Twelve clips hold the lid on a pool robot's sealed motor box, so 360,000 are needed a year. From the joint's outer edge inward, rim and lid together are 9.0 mm thick, with a bead 0.9 mm high on the lid that ends 3.4 mm in; ribs under the rim leave 33 mm of its length free for a clip. The squeezed sealing cord pushes the lid up with about 90 N a clip for years, while water pressure only helps to close it; the clips sit in chlorinated water, are pushed on from the side by hand, and must not work loose, yet a dealer must be able to prise them off.

At this number the clip has to be one simple moulding: a constant C-section, parted in its middle, with no slides. Acetal springs over the bead and keeps its grip under lasting load.

The clip is 28 mm long and its back 2.2 mm thick. The cord's force bears on the bead, about 3.4 mm from the middle of the back, so bending gives 90 × 3.4/(28 × 2.2²/6) = 14 MPa and the pull another 1.5 MPa. With rounded corners that is low enough to hold for years. Sharp, the two corners inside the C, where the back is pulled hardest, would raise the stress there about threefold, to some 45 MPa, and acetal can crack from such a notch in time. Their radius of 0.5 mm halves that, and the back stands 0.5 mm off the joint's edge so that they clear the edges of rim and bead.

The upper jaw steps down behind the bead by 0.85 mm, so the clip can't creep outward. Sloped tips on the jaws open it as it is pushed on. Both jaws reach about 7 mm in from the joint's edge, and a screwdriver under the upper one lifts it over the bead again.

The part in CadQuery (millimetres):

```python
"""Lid clip. x runs along the joint and z is up; y is measured from the box's middle, so the joint's outer edge is at y = 49, and rim and lid meet at z = 162."""

from math import acos, cos, degrees, radians, tan
import cadquery as cq

DRAFT = 0.55
BOX_Y = 40
BOX_Z = (62, 162)
RIM = 9
RIM_THICK = 5.5
LID_THICK = 3.5
CLIP_HALF = 14
BEAD = 0.9
BEAD_Y = 45.6
LID_TOP = BOX_Z[1] + LID_THICK


def slope(length, draft=DRAFT):
    return abs(length) * tan(radians(draft))


def contour(corners, x, grow=0):
    """Lines and arcs round counterclockwise corners (y, z, radius) at x, set out by grow."""
    points = [cq.Vector(c[0], c[1], 0) for c in corners]
    bends = []
    for k, corner in enumerate(corners):
        into = (points[k] - points[k - 1]).normalized()
        out = (points[(k + 1) % len(points)] - points[k]).normalized()
        normals = cq.Vector(into.y + out.y, -into.x - out.x, 0)
        point = points[k] + normals * (grow / (1 + into.dot(out)))
        if len(corner) < 3:
            bends.append([point])
            continue
        r = corner[2] + (grow if into.cross(out).z > 0 else -grow)
        half = acos(into.dot(out)) / 2
        middle = point + (out - into).normalized() * (r * (1 / cos(half) - 1))
        bends.append([point - into * (r * tan(half)), middle, point + out * (r * tan(half))])
    runs = [run for a, b in zip(bends, bends[1:] + bends[:1]) for run in (a, [a[-1], b[0]]) if len(run) > 1]
    return [[cq.Vector(x, p.x, p.y) for p in run] for run in runs]


def edge(run):
    return cq.Edge.makeLine(*run) if len(run) == 2 else cq.Edge.makeThreePointArc(*run)


def side(a, b):
    """The flat or conical face between two matching runs."""
    if len(a) == 2:
        return cq.Face.makeFromWires(cq.Wire.makePolygon([*a, *b[::-1]], close=True))
    start, end = edge(a).arcCenter(), edge(b).arcCenter()
    first, last = a[0] - start, a[-1] - start
    section = cq.Wire.makePolygon([start, a[0], b[0], end], close=True)
    sector = cq.Solid.revolve(section, [], degrees(first.getAngle(last)), start, start + first.cross(last))
    return next(face for face in sector.Faces() if face.geomType() == "CONE")


def barrel(corners, half_length):
    """An extrusion along x that narrows both ways from its parting line."""
    grow = -slope(half_length)
    rings = [contour(corners, -half_length, grow), contour(corners, 0), contour(corners, half_length, grow)]
    faces = [cq.Face.makeFromWires(cq.Wire.assembleEdges([edge(run) for run in ring])) for ring in (rings[0], rings[-1])]
    for lower, upper in zip(rings, rings[1:]):
        faces += [side(a, b) for a, b in zip(lower, upper)]
    return cq.Solid.makeSolid(cq.Shell.makeShell(faces))


def make_lid_clip():
    back, under, top = BOX_Y + RIM + 0.5, BOX_Z[1] - RIM_THICK, LID_TOP + BEAD  # the rounded inner corners clear rim and bead
    barb, tip = BEAD_Y - 0.1, BEAD_Y - 3.6
    upper = [(back + 2.2, top + 2.2, 1.5), (tip, top + 1.9), (tip, top + 0.4), (barb - 0.5, LID_TOP + 0.05), (barb, LID_TOP + 0.05), (barb, top), (back, top, 0.5)]
    lower = [(back, under, 0.5), (tip + 1.5, under), (tip, under - 0.6), (tip, under - 1.9), (back + 2.2, under - 2.2, 1.5)]
    return cq.Workplane(obj=barrel([*upper, *lower], CLIP_HALF))


result = make_lid_clip()
```
